Each of the four quarter-round waste containers in a recycling bin needs a bottom that holds up to 11 litres of drink, about 1.8 kPa, without a leak, which makes 600 a year. With the bin's axis as datum, the two flat walls have their outsides 3.5 mm from the planes x = 0 and y = 0 and meet in a 1.5 mm corner radius, and the curved wall has an outside radius of 284 mm, with 0.5 mm side laps lying outside it. The container slides on two 16 mm wide rails at x = 35 and 200 mm, which hold it 12 mm above the base.

Liquid decides this piece: it has no holes, and a single seam all round closes it. It is a flat quarter of 0.5 mm 304, laser cut, the same thickness as the laps, so that a laser weld melts edge and wall together evenly.

The walls stand on the sheet. Its straight edges therefore lie 3.5 mm from the two planes, flush with the walls' outsides, and its curved edge is at 284.5 mm, to come under the laps as well. The corners are rounded 1.5 mm to follow the walls' bend.

Thin sheet sags between the rails. A free strip over the 149 mm gap would bend about 5.5 mm under 1.8 kPa, less than half of the 12 mm below it, so it stays off the base without ribs.

CAD program (OpenSCAD, mm):

```openscad
// Container floor. The walls stand on its edge, and are welded tight to it all round.

$fn = 96;

BODY_R = 300;
TUB_R = 284;         // outside of the rolled wall
TUB_GAP = 3.5;       // flat walls off the bin's middle
TUB_T = 0.5;
TUB_BEND = 1;
TUB_FOOT = TUB_T;    // the walls stand on the floor

module outline() {
    offset(r = TUB_BEND + TUB_T)
        offset(delta = -(TUB_BEND + TUB_T))
            intersection() {
                translate([TUB_GAP, TUB_GAP])
                    square(BODY_R);
                circle(r = TUB_R + TUB_T, $fn = 720);
            }
}

linear_extrude(height = TUB_FOOT)
    outline();
```
